Four microphones listen through the sloping top of a robot's chest, and this piece holds their board and leads the sound to it. The chest wall is flat there on the inside, 4 mm thick, with four 5 mm holes in a row at 35 mm pitch; take the middle of that row as datum. The board measures 150 x 26 x 1.6 mm and lies parallel to the wall. Its four sound ports of 0.5 mm face the holes, and two screw holes of 3.2 mm lie 69 mm to each side and 5 mm below the row. The load is only the board's own weight and the pull of a thin cable. It is for indoor use, 150 robots a year.

Each microphone should hear through its own hole, not the hollow body behind it. So the holder is a solid bar with four separate ducts, bonded to the wall on one face and carrying the board on the other. It is sintered in PA12, as 150 a year does not justify a mould.

The ducts are 3 mm wide. That is 2 mm less than the chest's holes, so the bar may be bonded up to 1 mm off without covering a duct. It is also wide enough to find the 0.5 mm ports easily.

The bar is 9 mm deep because of the screws. Tapping screws of 2.9 x 9.5 mm pass the 1.6 mm board and 0.5 mm of foam tape and reach 7.4 mm into 2.3 mm pilot holes, so they stop short of the chest.

It is as long as the board, 150 mm, which takes in both screws. At 18 mm it is narrower than the board, yet covers ducts and screw holes.

The two screws alone would not seal the ducts at the board. They are 138 mm apart, and a board may be bowed by 0.75 % of its length, so a gap of about 1 mm could open between them and let in sound from the hollow body and from duct to duct. So a double-sided closed-cell acrylic foam tape, 150 x 18 x 0.5 mm, lies between bar and board, with 3 mm holes at the four ducts and the two screws. The board is pressed down on it along its whole length before the screws go in. About 3 N brings the middle of such a board down, and 26 cm2 of tape holds that.

CAD program (build123d, mm):

```python
"""Microphone holder."""

from build123d import *

Z = Vector(0, 0, 1)
PILOT = {2.2: 1.8, 2.9: 2.3}  # holes for thread-forming screws


def frame(at, z=Z, x=None):
    return Location(Plane(at, x_dir=x, z_dir=z))


MIC_X = [35 * (k - 1.5) for k in range(4)]
MIC_BOARD, MIC_BOARD_HOLES, MIC_DUCT = (150, 26), [(-69, -5), (69, -5)], 9
UP = (Align.CENTER, Align.CENTER, Align.MIN)
CUT = Mode.SUBTRACT


def rod(at, axis, d, length, mode=Mode.ADD):
    """A cylinder from at along axis."""
    with Locations(frame(at, axis)):
        Cylinder(d / 2, length, align=UP, mode=mode)


def holes(spots, d, mode=CUT):
    """Round holes in the sketch."""
    with Locations(*spots):
        Circle(d / 2, mode=mode)


def rounded(w, h, r, at=(0, 0)):
    with BuildSketch() as shape:
        with Locations(at):
            RectangleRounded(w, h, r)
    return shape.sketch


with BuildPart() as holder:  # a foam tape, pierced at ducts and screws, seals the board to its lower face
    with BuildSketch():
        add(rounded(MIC_BOARD[0], 18, 3, (0, -4)))
        holes([(x, 0) for x in MIC_X], 3)
    extrude(amount=-MIC_DUCT)
    for x, y in MIC_BOARD_HOLES:
        rod((x, y, -MIC_DUCT), Z, PILOT[2.9], MIC_DUCT, CUT)

result = holder.part
```
